A laser scanner hangs below a drone on four soft mounts, which keep rotor vibration out of its data. Design the mount; 20,000 a year.

Datum: halfway between two level metal plates whose facing sides are 18 mm apart. Both plates are 2 mm thick and have an 8 mm hole on the mount's axis. The upper plate belongs to the aircraft, the lower one to the payload, which pulls down. The worst-placed mount carries 10 N at rest with the heaviest payload and 22 N at full thrust.

A safety pin runs down the axis. It is 3.4 mm thick, must not touch the mount in its lower part, and grips the top end with a 4.7 mm neck. The mount has to go in and come out by hand, with no other parts. It works outdoors in frost and summer heat.

The mount must stay soft in frost and heat, so it is silicone, compression moulded round a core pin.

It is a ball with a straight bore and a button at each end. The ball is about 16 mm across and fills the 18 mm between the plates with a shoulder at each end, 12 mm wide. Beyond each shoulder a neck, 8 mm across and 2 mm long, fits hole and plate. The button outside it is 11.2 mm wide, so 1.6 mm of rubber overlaps the hole all round, and it tapers to 8 mm so that it can be pushed through.

The bore is 4.4 mm: it clears the 3.4 mm pin by 0.5 mm all round, and the pin's 4.7 mm neck is tight in the top. The weakest section is the neck, with 35 mm² round the bore. At 22 N it sees 0.6 MPa. Both ends are alike, so it can't go in upside down.

CAD program (build123d, mm):

```python
"""Damper. z = 0 is its middle."""

from math import radians, sin, tan
from build123d import *

BRACKET_Z, PLATE_Z, PLATE_T, DAMPER_NECK = 236, 216, 2, 8
DAMPER_BORE = 4.4
DAMPER_END = (BRACKET_Z - PLATE_Z + PLATE_T) / 2 + 2


def outline(points, plane=Plane.XY, inset=0):
    """A sketch through corners (u, v) or (u, v, radius), set in by inset."""
    flat = [Vector(p[0], p[1]) for p in points]
    sense = sum(a.cross(b).Z for a, b in zip(flat, flat[1:] + flat[:1]))
    corners = []
    for k, here in enumerate(flat):
        back, on = (flat[k - 1] - here).normalized(), (flat[(k + 1) % len(flat)] - here).normalized()
        half, middle = radians(back.get_angle(on)) / 2, (back + on).normalized()
        convex = 1 if on.cross(back).Z * sense > 0 else -1
        tip = here + middle * (convex * inset / sin(half))
        if len(points[k]) > 2 and points[k][2]:
            r = max(points[k][2] - convex * inset, 0.3)
            corners.append([tip + back * (r / tan(half)), tip + middle * (r / sin(half) - r), tip + on * (r / tan(half))])
        else:
            corners.append([tip])
    edges = []
    for corner, following in zip(corners, corners[1:] + corners[:1]):
        if len(corner) > 1:
            edges.append(Edge.make_three_point_arc(*corner))
        edges.append(Edge.make_line(corner[-1], following[0]))
    return Face(Wire(edges)).moved(plane.location)


h, neck = (BRACKET_Z - PLATE_Z - PLATE_T) / 2, DAMPER_NECK / 2
half = [(9.6, 0, 9), (5.2, h - 2), (6, h - 1.5), (6, h), (neck, h), (neck, h + PLATE_T), (5.6, h + PLATE_T), (4, DAMPER_END), (DAMPER_BORE / 2, DAMPER_END)]
with BuildPart() as part:
    revolve(outline([*half, *[(p[0], -p[1]) for p in reversed(half[1:])]], Plane.XZ), Axis.Z)

result = part.part
```
